A cover is wanted for the optical encoder behind a 38 mm square motor; it also carries its socket. Measure from the motor's rear face and shaft axis, seen from behind. The face has a 31.5 mm platform 2 mm high, with three M2.5 threads at radius 13.8 (80°, 200°, 320°, anticlockwise from the right). The encoder fills a 31.2 mm circle, notched 3.1 mm round each thread, and stays untouched. M3 screw heads stand 2.1 mm high at x ±15.9, y ±15.5 and must stay reachable with a 2.5 mm key.

A lid closes it at 20.6 mm, with screws at (±10.8, 17.4) and (±11.2, -16.2). The socket's body is 10.3 x 7.9 mm; its plug seats 33.3 mm above the axis, 10.3 mm back and 1 mm right, turned 30° (left end back), with four M2 screws on 16.4 x 7.6 mm. IP67 washdown, 90 °C, 100,000 a year.

A box with a slanted tower and wire passages suits injection moulding, in black PA6-GF30 for stiffness when warm. One slide forms the top and the tower.

A 31.7 mm front bore centres the cover on the platform and passes the encoder with 0.25 mm a side, and a groove in the front face takes a 1 mm O-ring. Three ears reach in over the threads. Steel sleeves in them take the screws' force, as plastic would creep and let the seal relax.

Corner pockets clear the M3 heads, and key holes behind them lead out at the rear. A 13 mm channel above the room leads the wires to the tower. The tower is 21.5 x 13 mm, with four blind M2 brass inserts moulded in, which leaves about 1 mm of wall outside them. The lid's screws cut their own threads in 9 mm pilots. Its seal rebate thins the outside walls to about 0.8 mm.

CAD program (CadQuery, mm):

```python
"""Encoder housing, built about the shaft's axis: +Z to the rear, +Y up toward the tower, +X to the right seen from behind.

z = 0 is the motor's front mounting face; its rear face, which is that of the rear bracket, lies at z = 68.
"""

import math
import cadquery as cq

SQUARE = 38
BOLT_CIRCLE = 45
LEAD_IN = 0.3
HALF = SQUARE / 2
CORNER = BOLT_CIRCLE / 2 * math.cos(math.radians(45))
RELIEF_R = 3.6
RELIEF_DRAFT = 3
LUG_X, LUG_Y = 15.9, 15.5
BRACKET_END = 68
PLATFORM_D, PLATFORM_Z = 31.5, 70  # centres the housing, and carries the encoder
HOUSING_SCREW_R = 13.8
HOUSING_SCREW_ANGLE = 80
RING_BORE, CORD, GLAND_DEPTH, GLAND_W = 33.5, 1, 0.8, 1.3
LID_GLAND_DEPTH = 1.6
HOUSING_W, HOUSING_R, HOUSING_END, POCKET_END, MOULD_DRAFT = 37.8, 3, 88.6, 78, 0.7
STEP_W, STEP_TOP, STEP_START = 17, 25.3, 68.2
TOWER_L, TOWER_W, TOWER_R, TOWER_TOP, TOWER_X, TOWER_Z, TOWER_SKEW = 21.5, 13, 2.5, 33.3, 1, 78.3, 30
INSERT_PITCH, INSERT_COLLAR_D, TOWER_MOAT = (16.4, 7.6), 2.6, (12, 8.8, 2.2)
INSERT_D = 3
INSERT_L = 5
LID_SCREWS = [(-10.8, 17.4), (10.8, 17.4), (-11.2, -16.2), (11.2, -16.2)]
LID_BOSS_R, LID_BOSS_START = 2.4, 81
LID_PILOT = 1.85
LID_PILOT_L = 9
ROOM_R, CHANNEL_W, CHANNEL_TOP, KEY_HOLE, HOUSING_PLAY = 16.7, 13, 23.2, 3.4, 0.2
WELL, WELL_DEPTH, CHUTE = (10.6, 8.2), 6, (10.3, 6.6)
CORING_AT, CORING_D, CORING_L = (16.5, 10.4), 2.2, 12
EAR_R = 2.8
EAR_T = 2.5
SLEEVE_D = 3.6
MOAT_DEPTH = 1


def slope(degrees):
    return math.tan(math.radians(degrees))


def polar(radius, degrees):
    return radius * math.cos(math.radians(degrees)), radius * math.sin(math.radians(degrees))


def three(radius, start):
    return [polar(radius, start + 120 * k) for k in range(3)]


def four(x, y):
    return [(x, y), (-x, y), (-x, -y), (x, -y)]


def across(z):
    return cq.Workplane("XY", origin=(0, 0, z))


def on_top(y, z, x=0, skew=0):
    """A level plane above the shaft; unskewed, its x runs to the left seen from behind, and its y to the rear."""
    along, back = polar(1, skew)
    return cq.Plane(origin=(x, y, z), xDir=(-along, 0, back), normal=(0, 1, 0))


LUG_HOLES = four(LUG_X, LUG_Y)
HOUSING_SCREWS = three(HOUSING_SCREW_R, HOUSING_SCREW_ANGLE)
INSERTS = four(INSERT_PITCH[0] / 2, INSERT_PITCH[1] / 2)
TOWER_PLANE = on_top(TOWER_TOP, TOWER_Z, TOWER_X, TOWER_SKEW)


def turned(*points):
    """A closed outline of (radius, z), revolved about Z."""
    return cq.Workplane("XZ").polyline(points).close().revolve(360, (0, 0, 0), (0, 1, 0))


def oblong(length, width, radius):
    return cq.Sketch().rect(length, width).vertices().fillet(radius)


def reliefs(front, rear, taper=0):
    """The four corner scallops in which screw heads and their key lie."""
    high, root, low = [
        (CORNER + x, CORNER + y) for x, y in (polar(RELIEF_R, angle) for angle in (90, 180, 270 - RELIEF_DRAFT))
    ]
    out = HALF + 1
    return (
        across(front)
        .moveTo(*high)
        .threePointArc(root, low)
        .lineTo(out, low[1] - (out - low[0]) * slope(RELIEF_DRAFT))
        .lineTo(out, high[1])
        .close()
        .extrude(rear - front, taper=taper)
        .mirror("YZ", union=True)
        .mirror("XZ", union=True)
    )


def keyhole(z, grow=0):
    """The encoder's round room with the wire channel above it."""
    room_r, side, top = ROOM_R + grow, CHANNEL_W / 2 + grow, CHANNEL_TOP + grow
    throat_r, corner_r = 2.5 - grow, 2 + grow
    # the throat's fillets touch both the room and the channel's sides
    throat_x = side + throat_r
    throat_y = math.sqrt((room_r + throat_r) ** 2 - throat_x**2)
    x, y = (c * room_r / (room_r + throat_r) for c in (throat_x, throat_y))
    return (
        across(z)
        .moveTo(-x, y)
        .threePointArc((0, -room_r), (x, y))
        .tangentArcPoint((side, throat_y), relative=False)
        .lineTo(side, top - corner_r)
        .tangentArcPoint((side - corner_r, top), relative=False)
        .lineTo(corner_r - side, top)
        .tangentArcPoint((-side, top - corner_r), relative=False)
        .lineTo(-side, throat_y)
        .tangentArcPoint((-x, y), relative=False)
        .close()
    )


def housing_outside():
    """The encoder housing's skin, solid: drafted box, wire step, skewed tower and the two upper screw bosses."""
    foot = HALF - 2
    skin = (
        across(BRACKET_END)
        .placeSketch(oblong(HOUSING_W, HOUSING_W, HOUSING_R))
        .extrude(HOUSING_END - BRACKET_END, taper=MOULD_DRAFT)
    )
    step = (
        cq.Workplane(on_top(foot, HOUSING_END))
        .rect(STEP_W, 2 * (HOUSING_END - STEP_START))
        .extrude(STEP_TOP - foot, taper=MOULD_DRAFT)
        .edges()
        .filter(lambda e: e.Center().y > HALF)
        .fillet(0.6)
        .cut(across(HOUSING_END).box(2 * SQUARE, 2 * SQUARE, SQUARE, centered=(True, True, False)))
    )
    spread = (TOWER_TOP - foot) * slope(MOULD_DRAFT)
    tower = (
        cq.Workplane(on_top(foot, TOWER_Z, TOWER_X, TOWER_SKEW))
        .placeSketch(oblong(TOWER_L + spread, TOWER_W + spread, TOWER_R))
        .extrude(TOWER_TOP - foot, taper=MOULD_DRAFT)
        .faces(">Y")
        .edges()
        .fillet(LEAD_IN)
    )
    skin = skin.union(step).union(tower)
    boss = turned((0, LID_BOSS_START - 0.6), (LID_BOSS_R - 1.2, LID_BOSS_START - 0.6), (LID_BOSS_R, LID_BOSS_START),
                  (LID_BOSS_R, HOUSING_END), (0, HOUSING_END))
    for x, y in LID_SCREWS[:2]:
        skin = skin.union(boss.translate((x, y, 0)))
    return skin


def housing_front_cores():
    """What is open to the front: corner pockets, ring groove, the sleeves' holes, and a centring bore that passes over the finished encoder."""
    bore_r = (PLATFORM_D + HOUSING_PLAY) / 2
    groove = (
        across(BRACKET_END)
        .circle((RING_BORE + CORD + GLAND_W) / 2)
        .circle((RING_BORE + CORD - GLAND_W) / 2)
        .extrude(GLAND_DEPTH)
    )
    bore = turned((0, BRACKET_END), (bore_r + LEAD_IN, BRACKET_END), (bore_r, BRACKET_END + LEAD_IN), (bore_r, PLATFORM_Z),
                  (0, PLATFORM_Z))
    sleeves = across(PLATFORM_Z).pushPoints(HOUSING_SCREWS).circle((SLEEVE_D - 0.08) / 2).extrude(EAR_T)
    return reliefs(BRACKET_END, POCKET_END, MOULD_DRAFT).union(groove).union(bore).union(sleeves)


def housing_rear_cores():
    """What is open to the rear: the room, the lid's seal rebate, its screw pilots, and key holes to the bracket's screws."""
    cores = keyhole(HOUSING_END).extrude(PLATFORM_Z - HOUSING_END, taper=MOULD_DRAFT)
    # three ears reach in over the bracket's platform
    ears = (
        across(PLATFORM_Z)
        .polarArray(HOUSING_SCREW_R + EAR_R, HOUSING_SCREW_ANGLE, 360, 3)
        .slot2D(4 * EAR_R, 2 * EAR_R)
        .extrude(EAR_T)
    )
    rebate = keyhole(HOUSING_END - LID_GLAND_DEPTH, CORD + 0.1).extrude(LID_GLAND_DEPTH)
    cores = cores.cut(ears).union(rebate)
    for places, diameter, depth in ((LID_SCREWS, LID_PILOT, LID_PILOT_L), (LUG_HOLES, KEY_HOLE, HOUSING_END - POCKET_END),
                                    (four(*CORING_AT), CORING_D, CORING_L)):
        cores = cores.union(across(HOUSING_END).pushPoints(places).circle(diameter / 2).extrude(-depth, taper=MOULD_DRAFT))
    return cores


def housing_top_cores():
    """What is open upward: the moat, the socket's well and the chute under it."""
    moat = cq.Workplane(TOWER_PLANE).placeSketch(oblong(*TOWER_MOAT)).extrude(-MOAT_DEPTH, taper=MOULD_DRAFT)
    well = cq.Workplane(TOWER_PLANE).placeSketch(oblong(*WELL, 1)).extrude(-WELL_DEPTH, taper=MOULD_DRAFT)
    chute = cq.Workplane(TOWER_PLANE).placeSketch(oblong(*CHUTE, 1)).extrude(-(TOWER_TOP - HALF + 0.5), taper=MOULD_DRAFT)
    return moat.union(well).union(chute)


def insert_outside():
    """A blind nut with a plain collar and two knurled bands, which the melt closes round."""
    band, waist = INSERT_D / 2, INSERT_COLLAR_D / 2
    return turned((0, 0), (waist, 0), (waist, -1), (band, -1), (band, -2.5), (waist, -2.5), (waist, -3.5), (band, -3.5),
                  (band, -INSERT_L), (0, -INSERT_L))


def in_tower(nut):
    return cq.Workplane(TOWER_PLANE).pushPoints(INSERTS).eachpoint(lambda loc: nut.val().moved(loc), True)


housing = housing_outside()
for cores in (housing_front_cores(), housing_rear_cores(), housing_top_cores(), in_tower(insert_outside())):
    housing = housing.cut(cores)

result = housing
```
